This is one working length of a finger's air actuator, continuous with the lengths before and behind it. Holders with 10.1 mm bores hold it at both ends, and it joins its neighbours 3.75 mm inside them. With the datum midway between them on the axis, their faces stand 6 mm either side when the hand is open. In the knuckle position it lengthens by about 9 mm as the joint bends 35° from 5° behind straight. In the other position it stays at 12 mm with a 5° sideways bend. Under it lie a floor 9.4 mm from the axis and two rails, whose inner edges are 9.35 mm from it where it runs straight; the sideways bend brings one of them to 9.15 mm at the middle crests. Pressure reaches 150 kPa and vacuum −80 kPa. It should push with at least 15 N at 110 kPa and survive 100,000 strokes. Yearly need: 100,000.

A push of 15 N at 110 kPa needs 136 mm² of effective area. Crests of 18 mm and roots of 10 mm with a 0.5 mm wall give an effective diameter of 13.5 mm, or 143 mm² and 15.7 N. The crests clear the rails by 0.35 mm where the length runs straight, and by 0.15 mm on the inside of the sideways bend.

Four folds share the 12 mm, 3 mm each. Every fold has two flanks about 4 mm deep, so some 32 mm of wall is folded up, well over the 21 mm that the bent knuckle asks. The folds therefore open without the wall having to stretch by that amount. Crests are rounded to 0.6 mm and roots to 0.2 mm. This is the length as it lies shut in the open hand, and the mould must not be cut to it. The mould holds the folds open: 20 mm between the holders' faces, 5 mm a fold, with crests of 17.6 mm rounded to 0.9 mm and roots rounded to 0.4 mm. Open so far, the folds still give 139 mm² and 15.3 N.

Blow moulding makes the length in one piece with its neighbours, so there is no joint to leak. The stock is filed under LDPE, but the grade called for is a soft PP/EPDM elastomer of 87 Shore A, and the folds depend on it. Plain 10 mm lands run 3.75 mm into each holder, with ends mitred by 2° for the bent-back hand. Fold life is to be tested.

The model, in build123d:

```python
"""Long bellows."""

import math
from collections import namedtuple
from build123d import *

BENT_BACK = 5
FOLDS, LAND_D, MITRE = 4, 10, 2
BLOWN_WALL = 0.5  # the mean: it runs from 0.6 at the roots to 0.4 at the crests
Fold = namedtuple("Fold", "crest_d crest_r root_r")
SHUT = Fold(18, 0.6, 0.2)  # the folds as they lie in the open hand; the mould holds them open
LONG_SECTION = 12
COLLAR_L = 7.5


def half_length(section, bend):
    """From the middle of a section's folds to the middle of the next land."""
    return (COLLAR_L + section) / 2 * math.cos(math.radians(bend / 2))


def fold_outline(section, half, fold, inside):
    """Half the section of four folds between two lands, in x and radius: the outside or the inside. Roots and crests are round."""
    pitch, land, rim = section / FOLDS, LAND_D / 2 - inside * BLOWN_WALL, fold.crest_d / 2 - inside * BLOWN_WALL
    low, high = LAND_D / 2 + fold.root_r, fold.crest_d / 2 - fold.crest_r
    root, crest = low - land, rim - high
    lean = math.atan2(pitch / 2, high - low) - math.asin((root + crest) / math.hypot(pitch / 2, high - low))
    foot, foot_r = pitch / 2 - root * math.cos(lean), low - root * math.sin(lean)
    top, top_r = crest * math.cos(lean), high + crest * math.sin(lean)
    with BuildLine() as line:
        Polyline((section / 2, land), (half, land), (half, 0), (-half, 0), (-half, land), (-section / 2, land))
        RadiusArc((-section / 2, land), ((pitch - section) / 2 - foot, foot_r), -root)
        for k in range(FOLDS):
            x = (k + 0.5) * pitch - section / 2
            Line((x - foot, foot_r), (x - top, top_r))
            ThreePointArc((x - top, top_r), (x, rim), (x + top, top_r))
            Line((x + top, top_r), (x + foot, foot_r))
            if k < FOLDS - 1:
                ThreePointArc((x + foot, foot_r), (x + pitch / 2, land), (x + pitch - foot, foot_r))
        RadiusArc((x + foot, foot_r), (section / 2, land), -root)
    return line.line


def folds_body(section, half, fold=SHUT, inside=False):
    outline = fold_outline(section, half, fold, inside)
    with BuildPart() as body:
        with BuildSketch():
            make_face(outline.edges())
        revolve(axis=Axis.X)
    return body.part


section = LONG_SECTION
bend = BENT_BACK

half = half_length(section, bend)
outside, inside = folds_body(section, half + 1), folds_body(section, half + 1, inside=True)
with BuildPart() as part:
    add(outside)
    add(inside, mode=Mode.SUBTRACT)
    for side in (1, -1):
        split(bisect_by=Plane(Pos(side * half, 0, 0) * Rot(0, -side * (90 + min(MITRE, bend / 2)), 0)))

result = part.part
```
